We need the fixed gear round which a 25 t lifting tong turns itself. Ten a year.

It hangs under a 400 mm steel disc; take the disc's underside and the stem's axis as datum, and view from below. The stem through the middle is 89.9 mm in diameter. The disc has six M12 threads on a 260 mm circle, at 30° and every 60° on, and a 12 mm dowel at (0, 160). Two stop pins with 39.9 mm shanks pass down through the gear at (-50, ±130.8); their heads sit in the disc.

The pinion has 17 teeth of module 5 and a 20° pressure angle. It runs 230 mm from the axis and reaches from 3 to 43 mm below the disc. A rubber seal's lip runs on the gear's underside, 40 mm below the disc, within a radius of 85 mm; nothing may break that surface. Drive torque is 1,170 N m at most, and either stop pin may have to take it. Grease and dust are present.

The centre distance sets the teeth: 2 × 230 / 5 = 92, less 17, leaves 75. The seal sets the thickness at 40 mm.

At the pitch radius of 187.5 mm the torque is a tooth force of 6.2 kN. Over the 37 mm shared with the pinion that is under 80 MPa at the root, so strength is easy. I use quenched and tempered 42CrMo4 for the wear of the flanks and for the stop pins' holes. A forged ring is turned, drilled and hobbed, with 0.25 mm taken off the tooth thickness for backlash, then blackened.

The six screws are counterbored from below, 20 mm wide and 13 mm deep, so their heads stay inside the gear. They lie well outside the seal's track. The dowel carries the torque if the screws slip: 7.3 kN at 160 mm. The 40 mm holes for the stop pins leave 21 mm of steel to the tooth roots. Two 6.6 mm holes hold the blank down for machining.

The model, in CadQuery:

```python
"""Slewing gear."""

from math import acos, atan2, cos, hypot, pi, radians, sin, tan
import cadquery as cq

SIDES = (1, -1)  # the two flanks of a tooth, and the stop pins at +y and -y
LEAD_IN = 1
CLEAR = {4: 4.5, 5: 5.5, 6: 6.6, 8: 9, 10: 11, 12: 13.5}
COUNTERBORE = {8: (15, 9), 10: (18, 11), 12: (20, 13)}
CLAMP_HOLE = 6.6  # wide plates are screwed down on the mill through these holes
BLOCK_H = 60
STEM_BORE = 90
DOG_D = 40
DOG_R = 140
SLEW_M = 5
GEAR_TEETH = 75
GEAR_T = 40
GEAR_PCD = 260
SLEW_PLAY = 0.25
GEAR_DOWEL = (0, 160)
DOWEL_D = 12


def toothed(module, teeth, backlash, angle=20):
    """Involute teeth with the roots that a hob leaves; the first is centred on +X."""
    pressure, step, pitch_r = radians(angle), 2 * pi / teeth, module * teeth / 2
    base, root, tip, corner = pitch_r * cos(pressure), pitch_r - 1.25 * module, pitch_r + module, 0.2 * module
    involute = lambda r: tan(acos(base / r)) - acos(base / r)
    half = lambda r: (pi * module / 2 - backlash) / (2 * pitch_r) + involute(pitch_r) - involute(r)
    sunk = pitch_r - root - corner
    land = pi * module / 4 + backlash / 2 - sunk * tan(pressure) - corner / cos(pressure)

    def root_point(normal):
        x, y = sunk / tan(normal) + corner * cos(normal), pitch_r - sunk - corner * sin(normal)
        return hypot(x, y), step / 2 - atan2(x, y) + (sunk / tan(normal) - land) / pitch_r

    foot = [root_point(radians(angle + (90 - angle) * share)) for share in (1, 0.64, 0.4, 0.23, 0.11, 0.04, 0)]
    flank = [foot[-1], *[(r, half(r)) for r in (foot[-1][0] + (tip - foot[-1][0]) * share for share in (0.05, 0.15, 0.3, 0.5, 0.75, 1))]]
    at = lambda r, a: cq.Vector(r * cos(a), r * sin(a), 0)
    edges = [cq.Edge.makeSpline([at(r, way * a) for r, a in curve]) for way in SIDES for curve in (foot, flank)]
    edges.append(cq.Edge.makeThreePointArc(at(tip, -half(tip)), at(tip, 0), at(tip, half(tip))))
    edges.append(cq.Edge.makeThreePointArc(at(*foot[0]), at(root, step / 2), at(root, step - foot[0][1])))
    origin, axis = cq.Vector(0, 0, 0), cq.Vector(0, 0, 1)
    return cq.Wire.assembleEdges([edge.rotate(origin, axis, 360 * k / teeth) for k in range(teeth) for edge in edges])


DOG_X = (BLOCK_H + DOG_D) / 2
DOGS = [(-DOG_X, s * (DOG_R**2 - DOG_X**2) ** 0.5) for s in SIDES]  # seen from below

result = (
    cq.Workplane("XY")
    .add(toothed(SLEW_M, GEAR_TEETH, SLEW_PLAY))
    .toPending()
    .extrude(GEAR_T)
    .faces(">Z")
    .workplane(origin=(0, 0, 0))
    .cskHole(STEM_BORE, STEM_BORE + 2 * LEAD_IN, 90)
    .polarArray(GEAR_PCD / 2, 30, 360, 6)
    .cboreHole(CLEAR[12], *COUNTERBORE[12])
    .pushPoints([GEAR_DOWEL])
    .hole(DOWEL_D)
    .pushPoints(DOGS)
    .hole(DOG_D)
    .polarArray(GEAR_PCD / 2, 0, 360, 2)
    .hole(CLAMP_HOLE)
)
```
